This pivot lets a belt pulley swing a robot's wrist with up to 11 N m. Measured from the wrist's centre along the bend axis, it sits on a cylindrical drive housing of 48 mm diameter, lying square to that axis, with four M2.5 threads 12 mm to each side and 4 mm each way along it and two 3 mm dowels 7 mm to each side; it carries a 17 x 26 x 5 mm ball bearing from 27 to 32 mm, and a pulley with a 17 mm bore, 2 mm deep, whose face stands at 33.5 mm. The pulley is fixed with four M2.5 screws and two 3 mm dowels on an 11 mm circle, the forearm's plate passes at 27 mm and must not be touched, and 100 are needed a year.

Saddle and stub are one piece of milled 7075-T6, because no joint between them would fit in the height.

The saddle is 20 x 32 mm, hollowed to the 48 mm housing. Its top lies at 26 mm, 1 mm clear of the forearm plate. Only 2 mm of metal is left over the housing's crown, where the stub backs it.

The stub has an 18.8 mm collar up to 27 mm, which stops the bearing's inner ring. From there it is 17.01 mm for a light press fit, and it runs on to 35.5 mm, where its end centres the pulley.

Dowels carry the torque. At the pulley, 11 N m over 11 mm gives 1,000 N a pin, or 141 MPa of shear in 3 mm steel. At the housing, 14 mm apart, they see 790 N. The screws only clamp, and the saddle's heads sink 2.5 mm, which brings them level with the top.

The model, in build123d:

```python
"""Driven trunnion. About the wrist's centre, with the stub along y. Two dowels in the housing's pad hold it in line with the idle trunnion on the wrist's far side, which driven = False draws."""

import math
from dataclasses import dataclass
from build123d import *

PITCH = {2: 0.4, 2.5: 0.45, 3: 0.5, 4: 0.7, 5: 0.8, 6: 1, 8: 1.25}
CORE = {2: 1.6, 2.5: 2.05, 3: 2.5, 4: 3.3, 5: 4.2, 6: 5, 8: 6.8}
CLEAR = {2: 2.4, 2.5: 2.9, 3: 3.4, 4: 4.5, 5: 5.5, 6: 6.6, 8: 9}
COUNTER = {2: 4.3, 2.5: 5, 3: 6, 4: 7.5, 5: 9, 6: 11, 8: 14}
PRESS = 0.01  # on a bearing's shaft seat
FORK = 27
A6_FACE = 33.5
TRUNNION, WRIST_BEARING, WAVE_SPRING = (20, 32, 26), (17, 26, 5), 0.5
PULLEY_PILOT, PULLEY_WEB, PULLEY_PCD, PULLEY_PIN = 2, 5, 11, (3, 10)
SIDE_HOLE = 6
HARNESS = 3.2


@dataclass(frozen=True)
class Module:
    """One size of joint module. Its output face is z = 0, and depths run back from there."""

    name: str
    case: float  # diameters
    gear: float
    spline: float
    ring: float
    stator: float
    air_gap: float
    bay: float
    brake: float
    pilot: float
    tube: tuple  # outside, bore
    bearing: tuple  # behind the motor: bore, outside, width
    nose_bearing: tuple  # in the output flange
    seal: tuple  # between gear room and motor
    lead: float  # the motor's lead
    harness: float  # the bundle in the cable tube
    ways: tuple  # of the bus sockets: from the side or rear, and from the cable tube
    motor_socket: tuple  # on the board: x, y, x of its mouth
    magnet: float  # thickness of the output's encoder ring
    read_at: float  # the radius at which the board's sensor reads that ring
    nose: float  # depths
    ring_end: float
    gear_end: float
    floor: float
    board: float
    rear: float
    middle: float
    side_hole: float
    spigot: float
    gear_screws: tuple  # circle, count, thread, length
    out_screws: tuple
    stack_screws: tuple
    stud: tuple  # under each standoff: length, and how much of it is in the housing
    rim_screws: tuple  # stations round the rim, thread, length, from the rear face
    pad: tuple  # from the axis, half across, half along, thread, thread depth
    pad_pins: tuple  # half across, half along, beyond the case
    pin: tuple  # the dowels of the pad; the rear seam's key is as thick
    dowel: tuple  # in the output flange
    torque: tuple  # rated, peak

    @property
    def nose_seat(self):
        return self.ring_end - 1.5

    @property
    def winding(self):
        return self.gear_end + self.seal[2] + 1

    @property
    def shield(self):
        return self.floor + (3 if self.brake else 2.5)

    @property
    def stack(self):
        return self.shield + (2 if self.brake else 0)

    @property
    def shaft_end(self):
        return self.ring_seat - 1

    @property
    def ring_seat(self):
        return self.board - MAGNET_GAP - self.magnet

    @property
    def brake_hub(self):
        return self.floor + 7.5

    @property
    def journal(self):
        return self.bearing[0] - 1


SMALL = Module("Small", case=48, gear=40, spline=28, ring=28, stator=30, air_gap=21, bay=44, brake=0, pilot=12, tube=(7, 5),
               bearing=(12, 21, 5), nose_bearing=(9, 14, 4.5), seal=(12, 16, 3), lead=2.5, harness=HARNESS, ways=(4, 4), motor_socket=(10.25, 7.5, 13.6), magnet=1, read_at=7,
               nose=2.5, ring_end=9.5, gear_end=22.5, floor=38.5, board=51, rear=61, middle=31, side_hole=45, spigot=6,
               gear_screws=(35, 6, 2, 25), out_screws=(19, 6, 2.5, 10), stack_screws=(37, 3, 2, 6), stud=(10, 4), rim_screws=(8, 2.5, 6, 3.2),
               pad=(19.5, 12, 4, 2.5, 4.7), pad_pins=(7, 0, 1.5), pin=(3, 6), dowel=(2, 8), torque=(5, 11))
MAGNET_GAP = 2
HOLE_TABLE = []  # every hole of the pieces built so far, for the shop's programs
UP = (0, 0, 1)
BOTH = (-1, 1)


def spot(at, out=UP, x=None):
    """A place whose z points out of the metal."""
    return Location(Plane(at, x_dir=x, z_dir=out))


def polar(r, angle, z=0):
    return (r * math.cos(math.radians(angle)), r * math.sin(math.radians(angle)), z)


def circle_of(pcd, count, z=0, first=0, out=UP):
    return [spot(polar(pcd / 2, first + 360 * k / count, z), out) for k in range(count)]


def outline(points, plane=Plane.XY):
    """A face through corners (u, v), or (u, v, radius) where they are rounded."""
    runs = []
    for before, here, after in zip(points[-1:] + points[:-1], points, points[1:] + points[:1]):
        corner = Vector(*here[:2])
        if len(here) == 2:
            runs.append([corner])
            continue
        a, b = (Vector(*before[:2]) - corner).normalized(), (Vector(*after[:2]) - corner).normalized()
        half = math.acos(a.dot(b)) / 2
        reach = here[2] / math.tan(half)
        runs.append([corner + a * reach, corner + (a + b).normalized() * here[2] * (1 / math.sin(half) - 1), corner + b * reach])
    edges = []
    for run, following in zip(runs, runs[1:] + runs[:1]):
        if len(run) == 3:
            edges.append(Edge.make_three_point_arc(*run))
        if (following[0] - run[-1]).length > 1e-6:
            edges.append(Edge.make_line(run[-1], following[0]))
    return plane * Face(Wire(edges))


def spun(points):
    return Solid.revolve(outline(points, Plane.XZ), 360, Axis.Z)


def block(xs, ys, zs, mode=Mode.ADD):
    with Locations(tuple(sum(span) / 2 for span in (xs, ys, zs))):
        Box(*(abs(span[1] - span[0]) for span in (xs, ys, zs)), mode=mode)


def rod(d, start, end, mode=Mode.ADD):
    way = Vector(end) - Vector(start)
    with Locations(spot(start, way)):
        Cylinder(d / 2, way.length, align=(Align.CENTER, Align.CENTER, Align.MIN), mode=mode)


def drill(piece, spots, d, depth, blind=False, counter=None, sink=0, fit=False, thread=None):
    """Holes. counter: (diameter, depth) of a counterbore; sink: diameter of a countersink; fit: reamed or bored H7; thread: (size, depth)."""
    HOLE_TABLE.append(dict(blank=piece.part, spots=spots, d=d, depth=depth, blind=blind, counter=counter, sink=sink, fit=fit, thread=thread))
    mouth, r = -counter[1] if counter else 0, (thread[0] if thread else d) / 2
    points = [(0, 0)] + ([(counter[0] / 2, 0), (counter[0] / 2, mouth)] if counter else [])
    points += [(sink / 2, mouth), (r, mouth - sink / 2 + r)] if sink else [(r, mouth)]
    if thread and blind:
        points += [(r, -thread[1]), (d / 2, -thread[1])]
    points += [(d / 2 if blind else r, -depth), (0, -depth - (0.3 * d if blind else 0))]
    with Locations(*spots):
        add(spun(points), mode=Mode.SUBTRACT)


def tap(piece, spots, size, depth, blind=True, counter=None):
    drill(piece, spots, CORE[size], depth + (2 * PITCH[size] if blind else 0), blind, counter, thread=(size, depth))


def screw_holes(piece, spots, size, depth, head=0):
    drill(piece, spots, CLEAR[size], depth, counter=(COUNTER[size], head) if head else None)


def pad_spots(m, x):
    """Where a saddle is screwed to the side of a housing."""
    return [spot((x, i * m.pad[1], j * m.pad[2] - m.middle), (x, 0, 0)) for i in BOTH for j in BOTH]


def pad_pin_spots(m, x):
    return [spot((x, i * m.pad_pins[0], i * m.pad_pins[1] - m.middle), (x, 0, 0)) for i in BOTH]


A7_SEAT = spot((SMALL.middle, 0, 0), (1, 0, 0), (0, 1, 0))
SMALL_PAD_HEAD, SMALL_SADDLE = 23.5, 19
PULLEY_SEAT = spot((0, A6_FACE, 0), (0, 1, 0), (1, 0, 0))


def saddle_pin_holes(piece, seat, side):
    """In a saddle that lies on the pad of a small housing."""
    m = SMALL
    drill(piece, [seat * s * Rot(180, 0, 0) for s in pad_pin_spots(m, side * SMALL_SADDLE)], m.pin[0] + 0.01, m.case / 2 + m.pad_pins[2] + 0.3 - SMALL_SADDLE, blind=True, fit=True)


def pulley_pins(z):
    return circle_of(PULLEY_PCD, 2, z)


def pulley_screws(z):
    return circle_of(PULLEY_PCD, 2, z, 60) + circle_of(PULLEY_PCD, 2, z, 120)


def trunnion_shoulder(driven):
    """The idle bearing stands further in, and floats on a wave spring."""
    return FORK if driven else FORK - WAVE_SPRING


driven = True

long, wide, top = TRUNNION
bore, _, width = WRIST_BEARING
shoulder = trunnion_shoulder(driven)
with BuildPart() as p:
    block((-long / 2, long / 2), (SMALL_SADDLE, top), (-wide / 2, wide / 2))
    rod(SMALL.case, (-long, 0, 0), (long, 0, 0), Mode.SUBTRACT)
    rod(bore + 1.8, (0, top, 0), (0, shoulder, 0))
    rod(bore + PRESS, (0, shoulder, 0), (0, A6_FACE + PULLEY_PILOT if driven else shoulder + width, 0))
    chamfer(p.edges().group_by(Axis.Y)[-1], 0.3)
    if driven:
        tap(p, [PULLEY_SEAT * s for s in pulley_screws(PULLEY_PILOT)], 2.5, 6)
        drill(p, [PULLEY_SEAT * s for s in pulley_pins(PULLEY_PILOT)], PULLEY_PIN[0] - 2 * PRESS, PULLEY_PIN[1] - PULLEY_WEB + 0.5, blind=True, sink=PULLEY_PIN[0] + 0.5, fit=True)
    else:  # the harness enters the wrist on the bend axis
        drill(p, [spot((0, shoulder + width, 0), (0, 1, 0))], SIDE_HOLE, 9, sink=SIDE_HOLE + 3)
    screw_holes(p, [A7_SEAT * s for s in pad_spots(SMALL, top)], 2.5, 7, top - SMALL_PAD_HEAD)
    saddle_pin_holes(p, A7_SEAT, 1)

result = p.part
```
